- 100 a year, all alike, for five-fingered prosthetic hands used indoors.
- Job: the soft, gripping outside of a finger's last joint, with the look of a fingertip.
- It covers a rigid core of PA12, a nylon. Measured from the joint axis, the core has a 15 mm round collar ending at 11.3 mm, continues 12.6 mm across, and ends at 48.5 mm.
- The core bends toward the palm. At 42 mm it is 9.4 mm high and 10.8 mm wide, with its middle 3.5 mm off the finger's axis.
- Objects press at 42 mm along and about 11 mm to the palm side: 4.5 N in a firm grip, 25 N in a mishap.
- It must not turn or creep on the core.

A grip on uneven objects wants a skin that yields at the pad and stays thin elsewhere. Silicone does this, and moulding it straight onto the core makes it follow the core's bend, so it cannot turn. The bend does not keep it from creeping forward: the core's waist is at most 0.5 mm deep a side, which soft silicone stretches over, and silicone does not stick to bare nylon. So the core is degreased and coated with a silicone primer for nylon before moulding, up to the collar. The two-part mould closes on the core's collar, where the skin starts flush at 15 mm across with a 1.2 mm wall. As all tips are alike, one mould serves the year's 100.

The skin is 3 mm thick under the pad at 42 mm, against 1.8 mm on the back there before the nail is cut in. It ends at 51 mm, which leaves 2.5 mm in front of the core. The widest section is 15.4 mm. A nail bed, 11 x 9 mm and 0.5 mm deep, gives the back the look of a finger.

The model, in CadQuery:

```python
"""Fingertip. A silicone skin, moulded over the core and thickest at the pad."""

import cadquery as cq

TIP_L = 51
ROOT_L = 10.5
CORE_COLLAR, SKIN_T = 0.8, 1.2
TIP_ROWS = [(ROOT_L + CORE_COLLAR, 0, 7.5, 7.5), (14, 0, 7.1, 7.1), (17.5, 0, 6.9, 6.9), (21, 0, 6.8, 6.9), (24.5, 0, 6.9, 7.1), (28, 0.1, 7.2, 7.4), (31.5, 0.9, 7.1, 7.4), (35, 1.9, 7.3, 7.6),
            (38.5, 3, 7.4, 7.7), (42, 4.1, 7.1, 7.5), (45.3, 5.1, 6.3, 6.8), (48.2, 5.9, 4.9, 5.3), (50.2, 6.4, 2.9, 3.1), (TIP_L, 6.6, 0.5, 0.5)]
CORE_ROWS = [(x, y, h - SKIN_T, w - SKIN_T) for x, y, h, w in TIP_ROWS[:7]] + [(35, 1.6, 5.5, 6), (38.5, 2.5, 5.2, 5.8), (42, 3.5, 4.7, 5.4), (45.3, 4.7, 3.9, 4.4), (47.6, 5.6, 2.4, 2.7), (48.5, 5.9, 0.8, 0.8)]
NAIL_AT, NAIL_SIZE, NAIL_LEAN, NAIL_DEPTH = (42.5, -2.8), (11, 9), 25, 0.5


def tip_body(rows):
    wires = [
        cq.Wire.makeEllipse(half_w, half_h, cq.Vector(x, y, 0), cq.Vector(1, 0, 0), cq.Vector(0, 0, 1))
        for x, y, half_h, half_w in rows
    ]
    return cq.Workplane(obj=cq.Solid.makeLoft(wires))


nail_bed = (
    cq.Workplane("XZ", origin=(*NAIL_AT, 0))
    .box(*NAIL_SIZE, 8)
    .edges("|Y")
    .fillet(3.5)
    .rotate((*NAIL_AT, 0), (*NAIL_AT, 1), NAIL_LEAN)
    .cut(tip_body(TIP_ROWS).translate((0, NAIL_DEPTH, 0)))
)
tip = tip_body(TIP_ROWS).cut(nail_bed).cut(tip_body(CORE_ROWS))

result = tip
```
